- Lets five wires out of a small plastic case and stops liquid polyurethane, poured in above it, from running out before it sets.
- Datum: middle of the seat, on its ledge.
- Seat: 4.5 x 14.5 mm with 1.5 mm corners, 3 mm deep, with a 0.3 mm lead-in at its mouth. The ledge is 1 mm wide all round.
- Wires: 1.4 mm over the insulation, in one row along the seat's length, 2.5 mm apart, with the third in the middle.
- It is threaded on the wires first and then pressed in by thumb. Afterwards the resin covers it for good.
- Damp air at 5 to 40 °C.
- Yearly need: 10,000.

The resin is thin before it sets, so both the seat and the wires must be closed by squeeze. The block is drawn 0.3 mm larger than its seat on each side, 5.1 x 15.1 mm. Beside a wire there is 5.1 - 1.4 = 3.7 mm of rubber, and the seat takes 0.6 mm of it, or 16%. This closes the holes on the wires, so they can be 1.4 mm, the wires' own size, and still thread easily.

The lower end is 0.3 mm smaller than the seat on each side and widens over 0.6 mm, so a thumb can start it. The block is 3 mm high, as deep as the seat. Rubber keeps its volume, so once squeezed it bulges out of the seat by about 0.4 mm, which does no harm under the resin.

TPU is injection moulded, with five pins for the holes. Polyurethane resin clings to it, which it would not do to silicone.

CAD program (CadQuery, mm):

```python
"""Grommet."""

import cadquery as cq

LEAD_IN = 0.3
CORE_D = 1.4
PADS_AT = (10.4, 16)
PAD_PITCH = 2.5
PADS = [(PADS_AT[0], PADS_AT[1] + (2 - k) * PAD_PITCH) for k in range(5)]  # the wires' places on the circuit board in the case; only their count is used here
GROMMET_SEAT = (4.5, 14.5)
GROMMET_HIGH = 3
GROMMET_CORNER = 1.5
GROMMET_SQUEEZE = 0.3

width, length = GROMMET_SEAT

grommet = (
    cq.Workplane("XY")
    .box(
        width + 2 * GROMMET_SQUEEZE,
        length + 2 * GROMMET_SQUEEZE,
        GROMMET_HIGH,
        centered=(True, True, False),
    )
    .edges("|Z")
    .fillet(GROMMET_CORNER + GROMMET_SQUEEZE)
    .faces("<Z")
    .chamfer(2 * LEAD_IN)
    .faces(">Z")
    .workplane(origin=(0, 0, 0))
    .rarray(1, PAD_PITCH, 1, len(PADS))
    .hole(CORE_D)
)

result = grommet
```
